Design the air spring that bends one finger joint of a training glove. Pressure of 130 kPa closes the joint; vacuum of 75 kPa opens it.

Positions run along the glove's cloth from the section's start; the air axis stands 12 mm above the middle of that 2 mm cloth.

- It spans 32 mm of cloth and lies straight at rest.
- Rigid bands, 5.6 mm long with a 9.8 mm bore, hold it at 16 and 32 mm, and also at 0 except in the one joint at a finger's root.
- At the start it receives a spigot 8.94 mm across, which runs from its shoulder at -2.3 mm to 2.8 mm. At the far end it must enter a 9.0 mm bore that begins at 29.7 mm and is 5.1 mm deep.
- The cloth bends up to 80°. About the cloth, 0.08 N m is needed at 60° and 0.05 N m at 80°.
- A relief valve limits pressure to 140 kPa.
- Life: 150,000 strokes, indoors, beside skin.
- Quantity: 100,000 a year.

At 80° the side farthest from the cloth must lengthen by about 20.5 mm x 1.40 rad = 29 mm. Only folds give that, so the piece is a thin bellows, blow-moulded in soft PVC.

Each 10.4 mm between bands holds four folds, 17 mm across the crests and 9.8 at the roots. The eight folds unroll to about 69 mm. At 80° the far side uses 49 mm of it, so the folds are not pulled flat. Crests clear the cloth by 2.5 mm.

The mean wall radius of 6.5 mm gives 17 N at 130 kPa, or 0.2 N m when flat. What remains at 60° and 80°, after the folds' own stiffness, must be tested. So must their life. The wall is 0.4 mm (0.3 mm in the short cone before the tail), with each fold rounded to 0.6 mm to spread the flexing.

Plain necks fit the bands. The mouth is reamed to 9.0 mm, since blowing leaves the inside unsized. The tail, 8.94 mm outside, gets its size from the mould and has a tapered tip.

CAD program (build123d, mm):

```python
"""Short bellows. The origin lies amid the cloth, 16 mm from the section's start; z runs along the cloth, and -y points from the cloth to the air axis."""

import math
from build123d import *

X = Vector(1, 0, 0)
PITCH = 16  # from band to band, along the cloth
STAND = 12  # bellows axis above the middle of the cloth
BAND = 5.6
FOLDS, CREST_R, NECK_R = 4, 8.5, 4.9  # folds between two bands, and their radii
BELLOWS_WALL, FOLD_R = 0.4, 0.6  # each crest and root is rounded, with that radius amid the wall
MOUTH_R, BOND, TAIL_STEP, LEAD_IN = NECK_R - BELLOWS_WALL, 0.03, 0.5, 0.3
TAIL_R, MOUTH_AT = MOUTH_R - BOND, TAIL_STEP - BAND / 2


def track(runs, s):
    """The frame s along a line of runs (length, degrees turned toward +y), which is straight before and after them."""
    at = Location()
    for long, turn in runs:
        step = min(max(s, 0), long)
        radius = long / math.radians(turn) if turn else 0
        at *= Pos(0, radius, 0) * Rot(-turn * step / long, 0, 0) * Pos(0, -radius, 0) if turn else Pos(0, 0, step)
        s -= step
    return Location(Plane(at * Pos(0, 0, s)))


def on_bellows(pitches, curl, s):
    """The frame on a bellows section's axis over the place s of the cloth; the section's origin lies on the cloth at its middle."""
    runs = [(pitches * PITCH, pitches * curl)]
    return track(runs, pitches * PITCH / 2).inverse() * track(runs, s) * Pos(0, -STAND, 0)


def fold_arcs(inset):
    """The roots and crests between two bands, inset from the outside: each with its share of the way, and its arc in x and z."""
    half, out = (PITCH - BAND) / FOLDS / 2, BELLOWS_WALL / 2 - inset
    root, crest = NECK_R - BELLOWS_WALL / 2 + FOLD_R, CREST_R - BELLOWS_WALL / 2 - FOLD_R
    sweep = 90 - math.degrees(math.atan2(half, crest - root) - math.asin(2 * FOLD_R / math.hypot(half, crest - root)))
    for k in range(2 * FOLDS + 1):
        middle, r, start, end = (crest, FOLD_R + out, -sweep, sweep) if k % 2 else (root, FOLD_R - out, 180 + sweep * (k > 0), 180 - sweep * (k < 2 * FOLDS))
        yield k / (2 * FOLDS), Edge.make_three_point_arc(*[X * middle + (X * r).rotate(Axis.Y, -turn) for turn in (start, (start + end) / 2, end)])


def folds(pitches, curl, inset=0):
    """A section as a solid, inset from its outside. The plain necks under the bands stay straight, and the folds take the bend."""
    turn, edge = math.radians(curl), BAND / 2
    long = PITCH + turn * (STAND - edge / math.tan(turn / 2)) if curl else PITCH - BAND
    mouth, tail = [(NECK_R, MOUTH_AT)], [(TAIL_R, MOUTH_AT), (TAIL_R, edge - 2 * LEAD_IN), (TAIL_R - LEAD_IN, edge)]
    faces, rings = [], []
    for k, neck in enumerate([mouth, *[[]] * (pitches - 1), tail]):
        station = on_bellows(pitches, curl, k * PITCH)
        rings += [station * Pos(0, 0, z) * Edge.make_circle(r - inset) for r, z in neck]
        if k == 0:
            faces.append(Face(Wire(rings[0])))
        for share, arc in fold_arcs(inset) if k < pitches else ():
            place = station * Pos(0, 0, edge) * track([(long, curl)], share * long)
            low, high = (place * Pos(0, 0, end.Z) * Edge.make_circle(end.X) for end in (arc @ 0, arc @ 1))
            faces += [*map(Face.make_surface_from_curves, rings, [*rings[1:], low]), place * Face.revolve(arc, 360, Axis.Z)]
            rings = [high]
    return Solid(Shell([*faces, *map(Face.make_surface_from_curves, rings, rings[1:]), Face(Wire(rings[-1]))]))


pitches = 2
curl = 0

with BuildPart() as section:
    add(folds(pitches, curl))
    add(folds(pitches, curl, BELLOWS_WALL), mode=Mode.SUBTRACT)

result = section.part
```
